First of four loose links in a toy robot's tail; it swings 6.25 degrees each way on the torso, and the next link does the same on it. From the front pivot: the torso has two upright bores in line, 3.8 mm across, their floors 49.7 mm apart. The next link turns 20 mm behind on 3.4 mm pegs, and a separate band 1.3 mm thick, cemented over this link's rear, completes its sockets. The tail's outline is 36.8 wide and 49.3 high at the front pivot, 32 and 44.4 at the rear one; its tip ends 98.5 mm behind the front pivot. A child may lift the robot by its tail with a jerk of 38 N, or drop it. One per robot, 100,000 a year.

A hollow ABS moulding with 3 mm walls, about 2.5 mm on the sloping lower flanks, suits a piece that takes knocks when the robot is dropped. At the front, two short pegs of 3.4 mm stand 1.9 mm out of its top and underside. With 0.4 mm of play in the bores the link swings by its own inertia. A 38 N jerk along the tail puts 19 N on each peg: 2.1 MPa in shear. A lift that starts with the tail level is worse: 38 N upward at the tip, 98.5 mm behind pegs that bear 48 mm apart, loads each with 78 N. That is 8.6 MPa in shear and, acting 1.4 mm out from the skin, about 28 MPa in bending. ABS yields at about 40 MPa, but the pegs meet the skin in a sharp corner, which at least doubles the stress there: as drawn, they miss this lift. They must be 4 mm thick, in torso bores of 4.4 mm, with a radius of 0.6 mm at their roots. Bending then falls to 17 MPa, or about 28 MPa at the radius, which raises it 1.6 times: a margin of 1.4.

The skin lies 2 mm inside the tail's outline at the front and 1.3 mm at the rear, so that the cemented band comes flush there. Half-round notches in the rear edge form the front of the next link's sockets. The rear faces are cut at 6.25 degrees to both sides, so the next link lands flat on them at the end of its swing instead of on an edge.

The model, in build123d:

```python
"""Tail link 1, where it stands in the robot: the front pivot is the upright line x = 0, y = 41; +y runs toward the tail's tip, and z is the height over the floor."""

import math
from build123d import *

STOUT = 3  # wall thickness of pieces that take the knocks of a fall
FINE_DRAFT = math.tan(math.radians(0.7))  # on ribs, bosses and bores
CORE_DRAFT = math.tan(math.radians(0.55))  # on core pins
TAIL = [(41, 57, 106.3, 18.4), (61, 63.2, 107.6, 16), (82, 71.2, 108.6, 13.2), (103, 81, 110, 10.3), (124, 91, 112, 7.4)]
TAIL_SECTION = [(0, 0), (0.3, 0.015), (0.85, 0.27), (1, 0.62), (0.85, 0.83), (0.28, 0.985), (0, 1)]
TAIL_SWING = 6.25
TAIL_PEG = 3.4
TAIL_RISE = 12
LINK_SUNK = (2, 1.3)
RING_EDGES = [((53, 46, 56), (64.5, 57.5, 69)), ((74.5, 68, 77), (85.5, 79, 88.5)), ((95.5, 89, 97.5), (106.5, 98.5, 108))]  # y at top, side and underside
GATE_PIN, GATE_PIN_AT, GATE_LUG = 2.2, (3, 8), (2.6, 10)  # diameter; its end behind and below the top of the next pivot; width and length of the lug that it stands on
X, Y, Z = Vector(1, 0, 0), Vector(0, 1, 0), Vector(0, 0, 1)


def contour(points, plane):
    """A closed outline on a plane: straight from corner to corner, curved through points that carry a third value; this link has none."""
    edges, run = [], []
    for point in [*points, points[0]]:
        run.append(plane.from_local_coords(point[:2]))
        if len(point) == 2 and len(run) > 1:
            edges.append(Edge.make_spline(run, parameters=list(range(len(run)))) if len(run) > 2 else Edge.make_line(*run))
            run = run[-1:]
    return Wire(edges)


def inset(points, by):
    """The same outline, further in."""
    pairs = list(zip(points, [*points[1:], points[0]]))
    hand = math.copysign(1, sum(a[0] * b[1] - a[1] * b[0] for a, b in pairs))
    normals = [Vector(a[1] - b[1], b[0] - a[0]).normalized() * hand for a, b in pairs]
    moves = [(m + n) * (by / max(1 + m.dot(n), 0.3)) for m, n in zip([normals[-1], *normals], normals)]
    return [(p[0] + v.X, p[1] + v.Y, *p[2:]) for p, v in zip(points, moves)]


def both_sides(half):
    """A whole outline from its half at u >= 0."""
    return [*half, *((-p[0], *p[1:]) for p in reversed(half) if p[0])]


def rectangle(u0, u1, v0, v1):
    return [(u0, v0), (u1, v0), (u1, v1), (u0, v1)]


def side(x):
    """The plane at x, with outlines as (y, z)."""
    return Plane.YZ.offset(x)


def prism(points, plane, start, end, draft=0.0):
    """An outline extruded from start to end; with draft it narrows on the way."""
    if not draft:
        return Solid.extrude(Face(contour(points, plane.offset(start))), plane.z_dir * (end - start))
    return Solid.make_loft([contour(points, plane.offset(start)), contour(inset(points, draft * abs(end - start)), plane.offset(end))], True)


def rod(at, way, d, length, draft=0.0):
    """A cylinder of diameter d at its start; with draft it widens on the way."""
    plane = Plane(at, z_dir=way)
    return Solid.make_cone(d / 2, d / 2 + draft * length, length, plane) if draft else Solid.make_cylinder(d / 2, length, plane)


def block(x0, x1, y0, y1, z0, z1):
    return Solid.make_box(abs(x1 - x0), abs(y1 - y0), abs(z1 - z0), Plane((min(x0, x1), min(y0, y1), min(z0, z1))))


def tail_row(k, y):
    """Underside, top and half width at y, along link k."""
    share = (y - TAIL[k][0]) / (TAIL[k + 1][0] - TAIL[k][0])
    return [a + (b - a) * share for a, b in zip(TAIL[k][1:], TAIL[k + 1][1:])]


def tail_section(y, under, over, half, by=0.0):
    under, over, half = under + by, over - by, half - by
    return contour(both_sides([(x * half, under + z * (over - under)) for x, z in TAIL_SECTION]), Plane.XZ.offset(-y))


def link_sunk(k, y):
    return LINK_SUNK[0] + (LINK_SUNK[1] - LINK_SUNK[0]) * (y - TAIL[k][0]) / (TAIL[k + 1][0] - TAIL[k][0])


def tail_frustum(k, by, start, end):
    """The skin of link k, that much further in."""
    return Solid.make_loft([tail_section(y, *tail_row(k, y), link_sunk(k, y) + by) for y in (start, end)], True)


def chevron(k, top, middle, bottom, deep, drop):
    """An edge across the tail, seen from the side; it is upright for that depth at the top, and then falls forward by the drop at least."""
    under, over, _ = tail_row(k, middle)
    high = lambda share: under + share * (over - under)
    upper = tail_row(k, top)[1] - deep
    return [(top, over + 8), (top, upper), (middle + 0.6, min(high(0.83), upper - drop)), (middle, high(0.62)), (middle + 2.4, high(0.27)), (bottom, tail_row(k, bottom)[0] + 1.5), (bottom, under - 8)]


def behind(k, edge, deep=1.5, drop=2):
    line = chevron(k, *edge, deep, drop)
    return prism([*line, (160, line[-1][1]), (160, 130), (line[0][0], 130)], side(0), -25, 25)


def link_front(k):
    y = TAIL[k][0]
    return behind(k, (y, y - 6, y), LINK_SUNK[0] + 1, 5)


def gate_pin_end(k):
    """Where link k is gated: in the hollow of the next piece, which leaves the vestige free at every angle. z runs along the tail."""
    y, _, over, _ = TAIL[k + 1]
    return Plane((0, y + GATE_PIN_AT[0], over - GATE_PIN_AT[1]), x_dir=-X, z_dir=Y.rotate(Axis.X, TAIL_RISE))


k = 0

(y, under, over, _), end = TAIL[k], TAIL[k + 1][0]
gate, (wide, long) = gate_pin_end(k), GATE_LUG
lug = prism(rectangle(-wide / 2, wide / 2, -wide / 2 - 0.2, 10), gate, 0, -GATE_PIN_AT[0] - long, FINE_DRAFT)
with BuildPart() as link:
    add(tail_frustum(k, 0, y - 8, end + 1) & link_front(k))
    add(rod((0, y, under + 0.1), Z, TAIL_PEG, over - under - 0.2))
    add(tail_frustum(k, STOUT, y - 9, end + 2).cut(lug), mode=Mode.SUBTRACT)
    if k < len(RING_EDGES):  # the next link meets these faces at the ends of its swing
        add([link_front(k + 1).rotate(Axis((0, end, 0), Z), way * TAIL_SWING) & block(0, -way * 30, 0, 160, 0, 160) for way in (1, -1)], mode=Mode.SUBTRACT)
        add(rod((0, end, 40), Z, TAIL_PEG + 0.3, 90), mode=Mode.SUBTRACT)
    add(rod(gate.origin, -gate.z_dir, GATE_PIN, GATE_PIN_AT[0] + long - 1, CORE_DRAFT))

result = link.part
```
